This gear takes the drive from a motor's pinion to a long shaft in a warehouse vehicle. The pinion has 28 teeth, module 2.5, 20° pressure angle, and its axis is 80 mm away. Torque on the shaft peaks at 77 N m and reverses at every stop, and play would be felt as a knock.

All lengths start at a shoulder on the shaft. From there the seat is ground to 25.03 mm over 29.5 mm, with a keyseat for an 8 x 7 x 28 key. A plate with a 41 mm opening surrounds the shaft for the first 12 mm, and grease should not escape through it. The pinion's teeth lie from 14.5 to 29.5 mm, and a bearing starts at 31 mm. The closed, greased case leaves a radius of 50 mm. Build 300 a year.

An 80 mm centre distance at module 2.5 needs 64 teeth in all, so this gear has 36. Its face is 15 wide, like the pinion's. The tooth force is 77 N m / 45 mm = 1.7 kN, which gives roughly 120 MPa at the root, light duty for hardened 16MnCr5. The blank is turned, broached, hobbed and case hardened, and the bore is ground last, so that hardening doesn't spoil its fit.

Reversing torque would hammer a key that had any play. The bore is therefore 25.00, 0.03 under the seat, and the gear is warmed and shrunk on. Over 29.5 mm of length that grips about 200 N m at a friction of 0.1; the key is only a safeguard.

The 40 mm hub gives the fit its length. It reaches back into the plate to the shoulder, and the 0.5 mm gap round it holds the grease in.

CAD program (CadQuery, mm):

```python
"""Travel gear."""

import math
import cadquery as cq

PARTITION_X = 260
LEAD_IN = 0.5
MODULE, PRESSURE_ANGLE, BACKLASH = 2.5, 20, 0.15
SPUR_TEETH = (28, 36)
SPUR_FACE = 15
SPUR_BOSS = 2.5
GEAR_HUB = 40
SHAFT_D = 25
LONG_SHOULDER = PARTITION_X - 12
GEAR_X = PARTITION_X + SPUR_BOSS + SPUR_FACE  # front face of both spur gears
KEYS = {20: (6, 6, 3.5, 2.8), 25: (8, 7, 4, 3.3), 35: (10, 8, 5, 3.3)}  # DIN 6885 by shaft: width, height, depth in shaft and hub


def polar(radius, angle):
    return radius * math.cos(math.radians(angle)), radius * math.sin(math.radians(angle))


def seat(d, length):
    """A bored or reamed hole with its lead-in."""
    r = d / 2
    return (
        cq.Workplane("XZ")
        .polyline([
            (0, 0),
            (r + LEAD_IN, 0),
            (r, LEAD_IN),
            (r, length - LEAD_IN),
            (r + LEAD_IN, length),
            (0, length),
        ])
        .close()
        .revolve(360, (0, 0), (0, 1))
    )


def keyway(d, length):
    width, _, _, depth = KEYS[d]
    return cq.Workplane("XY").box(d / 2 + depth, width, length, centered=(False, True, False))


def tooth_flank(teeth, backlash):
    """Root, start of the involute, pitch point and tip of a flank: radius and angle from the tooth's middle."""
    pitch = MODULE * teeth / 2
    base, root = pitch * math.cos(math.radians(PRESSURE_ANGLE)), pitch - 1.25 * MODULE

    def involute(radius):
        angle = math.acos(base / max(radius, base))
        return math.tan(angle) - angle

    at_base = (math.pi * MODULE / 2 - backlash) / (2 * pitch) + involute(pitch)
    return [(r, math.degrees(at_base - involute(r))) for r in (root, max(root, base), pitch, pitch + MODULE)]


def gear_outline(workplane, teeth):
    """A spur gear with a tooth on +x."""
    root, start, pitch, tip = tooth_flank(teeth, BACKLASH)
    step = 360 / teeth
    outline = workplane.moveTo(*polar(root[0], -root[1]))
    for middle in (n * step for n in range(teeth)):
        rising, falling = (
            [polar(r, middle + side * angle) for r, angle in (root, start, pitch, tip)] for side in (-1, 1)
        )
        if start != root:
            outline = outline.lineTo(*rising[1])
        outline = (
            outline.threePointArc(rising[2], rising[3])
            .threePointArc(polar(tip[0], middle), falling[3])
            .threePointArc(falling[2], falling[1])
        )
        if start != root:
            outline = outline.lineTo(*falling[0])
        outline = outline.threePointArc(
            polar(root[0], middle + step / 2), polar(root[0], middle + step - root[1])
        )
    return outline.close()


GEAR_LENGTH = GEAR_X - LONG_SHOULDER
teeth = SPUR_TEETH[1]
bore = SHAFT_D
hub = GEAR_HUB
length = GEAR_LENGTH

gear = (
    gear_outline(cq.Workplane("XY", origin=(0, 0, length - SPUR_FACE)), teeth)
    .extrude(SPUR_FACE)
    .union(cq.Workplane("XY").circle(hub / 2).extrude(length - SPUR_FACE))
    .cut(seat(bore, length))
    .cut(keyway(bore, length))
)

result = gear
```
